Lower half of a phone stand's turning head. Datum: pan axis, table z = 0, front −Y, mm.

It turns over a fixed foot 68 across, 6.2 high, whose ring rib (45 across) reaches 6.55. Bearing: 24 × 5, underside 11; retainer screws at radius 15.5, at 90, 210, 330°. Shell above: rim 107 across at z 14.5, wall 1.4, leaning in 4°; screw bosses 4.4 across end at z 57, at (±24, −11.8), (±20, 17.5); rear notch 9.7 wide.

Carried, by underside and screws: motor 21.2, (±17.5, 8); main board 43, (±28, 6); USB board 17, (±10, 41.5), inner edge y 35; camera bracket 18, (±12.5, −44.3), and 29.8, (±15.2, −13.6), plate back y −39.5; cell 18.5 × 68 along X, its axis at y −26, z 19.

Loads: 50 N down on the phone, 20 N on the USB plug. No screw may show. 60,000 yearly.

One ABS moulding with a 1.4 mm wall carries everything, and every post, rib and seat draws vertically, so the tool needs no slides.

The underside has a recess 0.6 mm clear round the foot, 0.8 mm above it and 0.45 mm above its rib. Four wells rise from this recess to the shell's bosses. Their bores, 5.6 mm at the top, take the case screws from below, where the foot hides them. Collars on top catch the bosses, and a 2 mm lip with 0.15 mm play centres the rim.

The bearing sits on a shoulder with a 21.6 mm bore, gripped by six crush lands 0.09 mm tight, which take up moulding scatter.

Ribs hollowed to 19 mm cradle the cell, with end stops 0.5 mm off. Slots in ribs that run on from them guide the bracket's plate. Two webbed stops behind the USB board take the plug's 20 N, so its screws don't. A tongue closes the shell's notch under the socket. Its outer face leans in 4° with the shell. An inner face that did the same would trap the core by 0.24 mm over the tongue's 3.45 mm height, so that face starts 52.2 mm from the pan axis at the rim and leans outward by 0.7° as it rises, which leaves the tongue 1.3 mm thick at its root and 1 mm at its top.

CAD program (CadQuery, mm):

```python
"""Bowl."""

import math
import cadquery as cq

WALL = 1.4
RIB = 1  # at its free edge
DRAFT, ROOT_R = 0.7, 0.5  # of ribs and bosses
BOSS_D, PILOT_D, CLEAR_D = 4.4, 1.75, 2.4  # for 2.2 mm thread-forming screws
SCREW_L = 8
RIM_R, RIM_Z = 53.5, 14.5
SHOULDER_R, SHOULDER_Z = 50.5, 57.5
TOP_Z = 71.5
BELLY_Z, BELLY_FLAT_R, BELLY_R, BELLY_ANGLE = 4.7, 33, 28, 35
RIM_BAND, RIM_BLEND_R = 1, 2.5
TAPER = (RIM_R - SHOULDER_R) / (SHOULDER_Z - RIM_Z)
LIP_H, LIP_PLAY, LIP_R = 2, 0.15, 50.7
RECESS_R, RECESS_Z = 34.6, 7
FLOOR_Z = RECESS_Z + WALL
BEARING_D = 24
BEARING_W = 5
BEARING_Z = 11
LANDS, LAND_W, LAND_H, CRUSH, LAND_LEAD_IN = 6, 2.4, 0.25, 0.09, 0.6  # crush lands take up the scatter of the moulded seats
BEARING_TOP = BEARING_Z + BEARING_W
SEAT_TOP = BEARING_TOP - 0.1  # the seat ends short, so that the retainer bears on the bearing's outer ring
OUTER_SHOULDER_D = 21.6
RETAINER_PCR = 15.5
RETAINER_SCREWS = [(RETAINER_PCR * math.cos(a), RETAINER_PCR * math.sin(a)) for a in map(math.radians, (90, 210, 330))]
PILOT_FLOOR_Z = 8.2
MOTOR_Z = 21.2
CAN_Y = 8
EAR_X = 17.5
MOTOR_POST_D = 5.8
MOTOR_PILOT_D = 2.3
MOTOR_SCREWS = [(-EAR_X, CAN_Y), (EAR_X, CAN_Y)]
FRONT_WELL, REAR_WELL = (24, -11.8), (20, 17.5)
WELLS = [(side * x, y) for x, y in (FRONT_WELL, REAR_WELL) for side in (-1, 1)]
WELL_D = 7.8
WELL_BORE = 5.6
WELL_Z = 57
COLLARS, COLLAR_PLAY = [(WELLS[:2], 1.2), (WELLS[2:], 6.6)], 0.2
CELL_D, CELL_L, CELL_Y, CELL_Z, CELL_PLAY = 18.5, 68, -26, 19, 0.5
CRADLE_X, CRADLE_D = 17, 19
FOAM_T = 2
FOAM_SQUEEZE = 0.6
BRACKET_Y = -39.5
BRACKET_Z = 18
BRACKET_SCREWS = [(-12.5, -44.3), (12.5, -44.3)]
SHELF_Z = CELL_Z + CELL_D / 2 + FOAM_T - FOAM_SQUEEZE
SHELF_T = 1.2
SHELF_END_Y = -11
GUSSET_X = 15.2
SHELF_SCREW_Y = -13.6
SHELF_SCREWS = [(-GUSSET_X, SHELF_SCREW_Y), (GUSSET_X, SHELF_SCREW_Y)]
SHELF_MID_Z = SHELF_Z + SHELF_T / 2 + (SHELF_END_Y - CELL_Y) * math.tan(math.radians(DRAFT))
SHELF_SEAT_T = SHELF_T + 2 * (SHELF_END_Y - SHELF_SCREW_Y) * math.tan(math.radians(DRAFT))
SHELF_POST_Z = SHELF_MID_Z - SHELF_SEAT_T / 2
BOARD_T = 1.2
MAIN_Z = 43
MAIN_SCREWS, MAIN_POST_D = [(-28, 6), (28, 6)], 6
TALL_POSTS = [(MAIN_SCREWS, MAIN_POST_D, MAIN_Z), (SHELF_SCREWS, BOSS_D, SHELF_POST_Z)]
USB_BOARD_Z = 17
USB_BOARD_BACK = 35
USB_TOP = USB_BOARD_Z + BOARD_T
USB_SCREWS = [(-10, 41.5), (10, 41.5)]
USB_W = 8.94
USB_PLAY = 0.25
TONGUE_R = 52.2  # of the tongue's inner face, at the rim


def slope(angle):
    return math.tan(math.radians(angle))


def wall_r(z):
    """Outer radius of the side wall at height z."""
    return RIM_R - (z - RIM_Z) * TAPER


def turned(points):
    """The solid of revolution of an outline (r, z) about Z."""
    return cq.Workplane("XZ").polyline(points).close().revolve(360, (0, 0, 0), (0, 1, 0))


def post(d, root, tip):
    """A drafted boss or core pin on the Z axis, d across at its tip."""
    return turned([(0, root), (d / 2 + abs(tip - root) * slope(DRAFT), root), (d / 2, tip), (0, tip)])


def boss(d, floor, tip):
    """A post with a radius where it leaves the wall at floor."""
    r, sunk = d / 2 + (tip - floor) * slope(DRAFT), floor - WALL / 3
    outline = (
        cq.Sketch()
        .polygon([(0, sunk), (r + 1, sunk), (r + 1, floor - 0.05), (r, floor - 0.05), (d / 2, tip), (0, tip), (0, sunk)])
        .vertices(cq.selectors.NearestToPointSelector((r, floor, 0)))
        .fillet(ROOT_R)
    )
    return cq.Workplane("XZ").placeSketch(outline).revolve(360, (0, 0, 0), (0, 1, 0))


def pilot(d, mouth, floor):
    """The cored hole of a thread-forming screw, with its lead-in."""
    return turned([(0, mouth), (d / 2 + 0.3, mouth), (d / 2, mouth - 0.4), (d / 2 - (mouth - floor) * slope(DRAFT), floor), (0, floor)])


def rib(length, width, root, tip):
    """A drafted rib on the Z axis, length x width at its tip."""
    grow = 2 * abs(tip - root) * slope(DRAFT)
    plane = cq.Plane(origin=(0, 0, root), xDir=(1, 0, 0), normal=(0, 0, math.copysign(1, tip - root)))
    return cq.Workplane(plane).rect(length + grow, width + grow).extrude(abs(tip - root), taper=DRAFT)


def at(places, body):
    """Copies of a body at places (x, y)."""
    return cq.Workplane("XY").pushPoints(places).eachpoint(lambda loc: body.val().moved(loc))


def around(radius, angle, body):
    """A body moved out along X, then turned about Z."""
    return body.translate((radius, 0, 0)).rotate((0, 0, 0), (0, 0, 1), angle)


def belly(inset=0.0):
    """The head below its widest line, with the recess for the foot, inset below the skin."""
    a, r = math.radians(BELLY_ANGLE), BELLY_R - inset
    knee = (BELLY_FLAT_R + r * math.sin(a), BELLY_Z + BELLY_R - r * math.cos(a))
    rim, band = (RIM_R - inset, RIM_Z), (RIM_R - inset - RIM_BAND * slope(2), RIM_Z - RIM_BAND + inset * slope(15))
    edge = (RECESS_R + inset, BELLY_Z + BELLY_R - math.sqrt(r**2 - (RECESS_R + inset - BELLY_FLAT_R) ** 2))
    mid = (a + math.asin((edge[0] - BELLY_FLAT_R) / r)) / 2
    wire = (
        cq.Workplane("XY")
        .moveTo(*band)
        .lineTo(*rim)
        .lineTo(0, RIM_Z)
        .lineTo(0, RECESS_Z + inset)
        .lineTo(edge[0] - 0.1, RECESS_Z + inset)
        .lineTo(*edge)
        .threePointArc((BELLY_FLAT_R + r * math.sin(mid), BELLY_Z + BELLY_R - r * math.cos(mid)), knee)
        .tangentArcPoint(band, relative=False)
        .close()
        .val()
    )
    outline = cq.Sketch().face(wire).vertices(cq.selectors.NearestToPointSelector((*band, 0))).fillet(RIM_BLEND_R - inset)
    return cq.Workplane("XZ").placeSketch(outline).revolve(360, (0, 0, 0), (0, 1, 0))


def side_wall(inset):
    """The side wall's cone, inset below the skin and carried on below the rim and above the head."""
    return turned([(0, 0), (wall_r(0) - inset, 0), (wall_r(TOP_Z + 10) - inset, TOP_Z + 10), (0, TOP_Z + 10)])


seat_r, bore_r = (BEARING_D - CRUSH) / 2, BEARING_D / 2 + LAND_H
tube_r, ledge = bore_r + WALL, WELL_D / 2 + 1

# Screw wells, each with a ledge for the main board
inside = cq.Workplane("XY")
for places, collar in COLLARS:
    inside = inside.union(at(places, boss(WELL_D, FLOOR_Z, WELL_Z + collar)))
inside = inside.union(at([(x, y + ledge) for x, y in WELLS[:2]], rib(RIB, 2.8, 0, MAIN_Z)))
inside = inside.union(at([(x - math.copysign(ledge, x), y) for x, y in WELLS[2:]], rib(2.8, RIB, 0, MAIN_Z)))
# Posts for the main board, motor, bearing retainer, bracket and socket board
inside = inside.union(at(MAIN_SCREWS, boss(MAIN_POST_D, FLOOR_Z, MAIN_Z)))
inside = inside.union(at(MOTOR_SCREWS, boss(MOTOR_POST_D, FLOOR_Z, MOTOR_Z)))
for places, top in ((RETAINER_SCREWS, SEAT_TOP), (BRACKET_SCREWS, BRACKET_Z), (SHELF_SCREWS, SHELF_POST_Z), (USB_SCREWS, USB_BOARD_Z)):
    inside = inside.union(at(places, post(BOSS_D, 0, top)))
# Webs from the bearing's tube to the retainer bosses and the motor posts
for angle in (90, 210, 330):
    inside = inside.union(around(tube_r + 0.6, angle, rib(2, 3, 0, SEAT_TOP)))
for x, y in MOTOR_SCREWS:
    inside = inside.union(around(tube_r + 1.6, math.degrees(math.atan2(y, x)), rib(4, RIB, 0, BEARING_TOP - 2)))
# Cell cradle, which runs on as the bracket's guides, and the cell's buttressed end stops
for side in (-1, 1):
    inside = (
        inside.union(rib(RIB, CELL_D + 5, 0, CELL_Z).translate((side * CRADLE_X, CELL_Y, 0)))
        .union(rib(RIB, 8, 0, BRACKET_Z + 7).translate((side * CRADLE_X, BRACKET_Y - WALL / 2, 0)))
        .union(rib(RIB, 8, 0, CELL_Z + 3.5).translate((side * (CELL_L / 2 + CELL_PLAY + RIB / 2), CELL_Y, 0)))
        .union(rib(5, RIB, 0, CELL_Z + 2).translate((side * (CELL_L / 2 + CELL_PLAY + 3), CELL_Y, 0)))
    )
inside = inside.cut(
    cq.Workplane("YZ", origin=(0, CELL_Y, CELL_Z + (CRADLE_D - CELL_D) / 2))
    .circle(CRADLE_D / 2)
    .extrude((2 * CRADLE_X + 3) / 2, both=True)
)
inside = inside.cut(at([(side * CRADLE_X, BRACKET_Y - WALL / 2) for side in (-1, 1)], rib(3, WALL + 0.2, BRACKET_Z + 8, BRACKET_Z)))
# Webs and stops that take the push of the USB plug
for x, y in USB_SCREWS:
    inside = inside.union(rib(RIB, y - USB_BOARD_BACK + 1, 0, USB_BOARD_Z - 0.3).translate((x, (y + USB_BOARD_BACK) / 2 - 2, 0)))
    inside = inside.union(rib(RIB + 0.4, 3, 0, USB_TOP + 0.5).translate((x, USB_BOARD_BACK - 1.6, 0)))
inside = inside.intersect(belly(WALL / 2).union(cq.Workplane("XY", origin=(0, 0, RIM_Z)).circle(LIP_R).extrude(TOP_Z)))

# The inner face leans outward as it rises, so that the core draws
tongue = (
    rib(USB_W + 0.3, 6, RIM_Z, USB_TOP - USB_PLAY)
    .translate((0, RIM_R - 2, 0))
    .intersect(side_wall(0))
    .cut(post(2 * TONGUE_R, TOP_Z, RIM_Z))
)

bowl = belly().cut(belly(WALL))
# Locating lip with its lead-in
lip = [wall_r(z) - WALL - LIP_PLAY for z in (RIM_Z, RIM_Z + LIP_H - 0.5)]
bowl = bowl.union(
    turned([(LIP_R - 0.1, RIM_Z - 3.6), (lip[0] + 0.3, RIM_Z - 1.6), (lip[0] + 0.3, RIM_Z), (lip[0], RIM_Z), (lip[1], RIM_Z + LIP_H - 0.5),
            (lip[1] - 0.3, RIM_Z + LIP_H), (LIP_R, RIM_Z + LIP_H)])
)
# In a gap of the lip, a tongue closes the shell's notch under the USB socket
bowl = bowl.cut(rib(USB_W + 3, 6, RIM_Z + LIP_H + 1, RIM_Z).translate((0, RIM_R - 2, 0)))
bowl = bowl.union(tongue).union(inside)
# Drafted seat with a shoulder; the 6802 bearing grips on its straight lands
bowl = bowl.union(boss(2 * tube_r, FLOOR_Z, SEAT_TOP)).cut(
    turned([(0, 0), (bore_r + 0.2, 0), (bore_r, BEARING_Z - WALL), (OUTER_SHOULDER_D / 2, BEARING_Z - WALL), (OUTER_SHOULDER_D / 2, BEARING_Z),
            (bore_r - 0.08, BEARING_Z), (bore_r, BEARING_TOP), (0, BEARING_TOP)])
)
lands = cq.Workplane("XY")
for i in range(LANDS):
    lands = lands.union(around(seat_r, i * 360 / LANDS, rib(1.6, LAND_W, BEARING_Z - 0.5, SEAT_TOP)))
lands = lands.cut(turned([(0, 0), (seat_r, 0), (seat_r, SEAT_TOP - LAND_LEAD_IN), (bore_r + 0.1, SEAT_TOP), (0, SEAT_TOP)]))
bowl = bowl.union(lands)
# Collars with their lead-in
for places, collar in COLLARS:
    r, top = (BOSS_D + COLLAR_PLAY) / 2, WELL_Z + collar
    mouth = r + collar * slope(DRAFT)
    bowl = bowl.cut(at(places, turned([(0, WELL_Z), (r, WELL_Z), (mouth, top - 0.7), (mouth + 0.7, top), (0, top)])))
# Wells and tall posts are cored from below, where the foot covers them
bowl = bowl.cut(at(WELLS, post(WELL_BORE, 0, WELL_Z - WALL)))
bowl = bowl.cut(cq.Workplane("XY").pushPoints(WELLS).circle(CLEAR_D / 2).extrude(WELL_Z))
for places, d, top in TALL_POSTS:
    bowl = bowl.cut(at(places, post(d - 2 * RIB, 0, top - SCREW_L - WALL)))
    bowl = bowl.cut(at(places, pilot(PILOT_D, top, top - SCREW_L)))
bowl = bowl.cut(at(MOTOR_SCREWS, pilot(MOTOR_PILOT_D, MOTOR_Z, FLOOR_Z)))
for places, top, floor in ((RETAINER_SCREWS, SEAT_TOP, PILOT_FLOOR_Z), (BRACKET_SCREWS, BRACKET_Z, FLOOR_Z + 1.1), (USB_SCREWS, USB_BOARD_Z, PILOT_FLOOR_Z)):
    bowl = bowl.cut(at(places, pilot(PILOT_D, top, floor)))

result = bowl
```
